If the control of a 200 kg robot fails, its elbow can run past the end of its range at full speed, and a sacrificial block has to take up 2.0 kJ before the forearm hits the lower arm. The block stands on a flat iron seat with an M6 thread, and a cast lug with a 36 mm square face comes straight down on it, 192 mm from the elbow's axis; at the end of normal travel the lug is 55 mm from the seat, it must not touch there with 3 mm of casting error, and it has to stop within 45 mm of further travel. The drive's own peak, 12,250 N m, should not crush the block, lug and seat bear 130 kN at most, and with one block for each direction we need 600 a year plus spares.

The force must lie in a narrow band. The drive alone pushes with 12,250 / 0.192 = 64 kN, and the castings allow 130. Rubber would spring the arm back, and steel would hardly give. 1050 aluminium stays crushed, and the block is sized for a flow stress of an estimated 127 MPa. Annealed bar is too soft for that, and so is the half-hard H14 now specified, which begins to yield at about 105 MPa.

A 28 mm round bar with an 11 mm counterbore has 521 mm², so at 127 MPa it starts to flow at 66 kN, just above the drive's peak. In H14 it starts at 55 kN: the drive alone can crush it, and that need is missed. The bar must be ordered in temper H16, which yields at about 125 MPa, or 65 kN; the shape stays. At 50 mm long it leaves a 5 mm gap at the end of the range. Taking up 2.0 kJ shortens it by about 22.5 mm, with the force rising to about 124 kN.

The M6 screw's head is sunk 36 mm, so its top lies 20 mm above the seat. The crushed block is still 27.5 mm long, and the lug never reaches the screw.

Sawn from bar and drilled, it is cheap to renew. The first blocks should be crushed in a press to confirm the flow stress.

The model, in CadQuery:

```python
"""J3 stop block."""

import cadquery as cq

CLEARANCE = {3: 3.4, 4: 4.5, 5: 5.5, 6: 6.6, 8: 9, 10: 11, 12: 13.5, 16: 17.5}
COUNTERBORE = {5: 10, 6: 11, 8: 15, 10: 18, 12: 20, 16: 26}


J3_BLOCK_D = 28
J3_BLOCK_L = 50

block = (
    cq.Workplane("XY")
    .circle(J3_BLOCK_D / 2)
    .extrude(J3_BLOCK_L)
    .faces(">Z")
    .workplane()
    .cboreHole(CLEARANCE[6], COUNTERBORE[6], 36)
)

result = block
```
